Grease at 517 bar enters a hand valve through this part, which also houses a spring-loaded valve. Heights are from the face where it seats on a bushing, positive into the valve. The bushing has a 12.8 mm recess to 2.5, for an O-ring 10 x 1.5, and an M12 x 1 thread to 21. On the other side a 1/4 NPTF male hose end screws in by up to 11.4 mm. The housed valve is 6.8 mm over its corners and closes upward with a 118 degree cone on a 4 mm throat at 18.5. Its spring stands on an M8 x 1 screwed retainer that spans -10.5 to -0.5, with a 10 mm head 2 mm thick, fitted from the hose side. Another spring, 6.8 mm inside, must be gripped at 20; a moving valve comes down to 21.5. Proof pressure is 775 bar, which pushes the part out with 10 kN. Need: 10,000 a year, used outdoors.

To keep its shoulder seated at proof pressure, the part is tightened with about 25 Nm, which pulls 25/(0.2 × 0.012) = 10.4 kN through the M12 thread's relief. The O-ring sits in that relief, so it is cut to 10.4 mm, round an 8 mm tapped bore. That leaves 35 mm² and 300 MPa before pressure adds to it. So the material is quenched and tempered 42CrMo4, turned from 18 mm hexagon bar, zinc plated and baked.

The hexagon leaves at least 1.8 mm round the mouth of the taper thread and gives the spanner about 18 mm of length. From the hose end to the seat the bores only shrink: taper thread, M8 thread, 7 mm chamber, 4 mm throat. The valve, spring and retainer therefore go in from one side. A narrow 0.15 mm land forms the seat. On top, a 7 mm boss 1 mm high grips the spring's end coil and ends short of the moving valve.

CAD program (CadQuery, mm):

```python
"""Inlet piece. z runs into the valve from the hose end; the face that seats on the bushing, the brief's zero, is at z = 24."""

import math
import cadquery as cq

NPT_1_4 = (13.45, 1.411)  # inlet, 1/4 NPTF (ASME B1.20.3), at the gauge plane, which is the mouth of the female
TAPER = 1 / 16
PIPE_THREAD_DEEP = 0.68
M12 = (12, 1)
M8_FINE = (8, 1)
RELIEF_W, RELIEF_DEEP = 2, 0.8  # thread relief, in pitches
INLET_AF, INLET_HEX, INLET_NECK_D, INLET_SHOULDER, INLET_SPIGOT, INLET_L = 18, 19, 15.5, 24, 44, 45
INLET_TAP, INLET_CORE_DEPTH = 12.5, 15.5  # a hose end goes in 10 to 11.4
RETAINER_TAP, CHAMBER_D, CHAMBER_DEPTH, THROAT_D, THROAT_FLARE = 25, 7, 42.5, 4, 1
SECOND_POINT = 118
GRIP_D = 7
SEAT_LAND = 0.15
SECOND_SLOPE = 1 / math.tan(math.radians(SECOND_POINT / 2))


def pipe_major(thread, depth):
    """Of a pipe thread, so far past its gauge plane."""
    return thread[0] - TAPER * depth


def pipe_core(thread, depth):
    return pipe_major(thread, depth) - 2 * PIPE_THREAD_DEEP * thread[1]


def pipe_port(thread, length, depth):
    """The turned outline of a female pipe thread from its mouth inward, and of the tapered core beyond it."""
    return [(thread[0], 0), (pipe_major(thread, length), length), (pipe_core(thread, length), length), (pipe_core(thread, depth), depth)]


def corners(across_flats):
    """A round size just over the corners of a hexagon."""
    return math.ceil(across_flats / math.cos(math.radians(30)) + 0.1)


INLET_OUT = [(INLET_AF - 1, 0), (corners(INLET_AF), 2), (corners(INLET_AF), INLET_HEX - 2), (INLET_NECK_D, INLET_HEX + 0.5), (INLET_NECK_D, INLET_SHOULDER),
             (M12[0], INLET_SHOULDER), (M12[0], INLET_SPIGOT - 0.8), (M12[0] - 1.6, INLET_SPIGOT), (GRIP_D, INLET_SPIGOT), (GRIP_D, INLET_L - 0.3), (GRIP_D - 0.3, INLET_L)]
INLET_IN = [*pipe_port(NPT_1_4, INLET_TAP, INLET_CORE_DEPTH), (M8_FINE[0], INLET_CORE_DEPTH), (M8_FINE[0], RETAINER_TAP), (CHAMBER_D, RETAINER_TAP), (CHAMBER_D, CHAMBER_DEPTH),
            (THROAT_D + 2 * SEAT_LAND, CHAMBER_DEPTH), (THROAT_D, CHAMBER_DEPTH + SEAT_LAND * SECOND_SLOPE), (THROAT_D, INLET_L - THROAT_FLARE), (THROAT_D + 2 * THROAT_FLARE, INLET_L)]


def turn(outline):
    """Revolves a turned outline about z."""
    points = [(0, outline[0][1]), *[(d / 2, z) for d, z in outline], (0, outline[-1][1])]
    return cq.Workplane("XZ").polyline(points).close().revolve(360, (0, 0, 0), (0, 1, 0))


def flat_bar(across_flats, length):
    """A length of hexagon bar with a corner toward x."""
    return cq.Workplane("XY").polygon(6, across_flats / math.cos(math.radians(30))).extrude(length)


def relief(thread, shoulder):
    """A thread's relief groove, above its shoulder."""
    return (
        cq.Workplane("XY", origin=(0, 0, shoulder))
        .circle(thread[0] / 2 + 0.1)
        .circle(thread[0] / 2 - RELIEF_DEEP * thread[1])
        .extrude(RELIEF_W * thread[1])
    )


inlet = (
    flat_bar(INLET_AF, INLET_L)
    .intersect(turn(INLET_OUT))
    .cut(relief(M12, INLET_SHOULDER))
    .cut(turn(INLET_IN))
)

result = inlet
```
